When the lifting axis of a gantry robot runs too high, a buffer on the mast must meet the carriage. Design the bracket that holds this buffer.

The mast is a 150 mm square tube; its axis and foot are the datum. The buffer, 40 mm across and 40 long with an M8 stud 12 mm long, stands upright with its base 450 mm above the foot. It has to hit the middle of the carriage plate's lower edge, 144 mm behind the axis. Rail seats on the mast's back begin at 475 mm. Parts of the bridge pass 258 mm behind the axis. Two 10 mm ribs, 100 × 100, support the bracket from below, with inner faces 25 mm to either side of the middle.

If the drive pushes on at full force, the buffer sees 5.5 kN. 12 a year.

A small shelf on the mast's back will do: S235 plate, 15 mm thick, laser-cut and welded on.

It is 90 mm wide and 100 mm deep. That depth matches the ribs, supports the whole buffer, and ends 175 mm behind the axis, 83 mm clear of the bridge. The width leaves 10 mm outside each rib for its weld. With its top at 450 mm the shelf stays 25 mm below the rail seats.

The buffer's M8 thread goes through the plate 144 mm behind the axis, 69 mm from the mast's face. It is tapped after welding, and 15 mm of plate takes the whole 12 mm stud.

At 5.5 kN the plate alone would bend with 5,500 × 69 / (90 × 15²/6) = 112 MPa at the mast. It would hold even without the ribs, which keep it from drooping after repeated hits.

The model, in CadQuery:

```python
"""Mast lug. x and y are measured from the mast's axis, with +y toward its back; z = 0 is the plate's underside, 435 above the mast's foot."""

import cadquery as cq

PLATE = 15
THICK_PLATE = 20
SEAT_STOCK = 0.5  # ground off the seats of all rails, racks and guide blocks once their weldment is straightened and stress-relieved
Y_GUIDE_HEIGHT = 55
Z_GUIDE_HEIGHT = 45
Y_STRIP = (60, PLATE - SEAT_STOCK)
SMALL_BUFFER = (40, 40, 8)
CARRIAGE_BACK = SEAT_STOCK - Y_STRIP[1] - Y_GUIDE_HEIGHT
CARRIAGE_FRONT = CARRIAGE_BACK - THICK_PLATE
Z_FACE_Y = CARRIAGE_FRONT + SEAT_STOCK
MAST = (150, 150, 6)
Z_STRIP = (50, PLATE - SEAT_STOCK)
MAST_Y = Z_FACE_Y - Z_GUIDE_HEIGHT - Z_STRIP[1] - MAST[1] / 2
Z_BUFFER_Y = CARRIAGE_BACK - THICK_PLATE / 2 - MAST_Y
MAST_LUG = (90, 100)

lug = (
    cq.Workplane("XY")
    .center(0, (MAST[1] + MAST_LUG[1]) / 2)
    .rect(*MAST_LUG)
    .extrude(PLATE)
    .edges("|Z")
    .fillet(5)
)
lug = lug.cut(
    cq.Workplane("XY")
    .center(0, Z_BUFFER_Y)
    .circle(SMALL_BUFFER[2] / 2)
    .extrude(PLATE)
)

result = lug
```
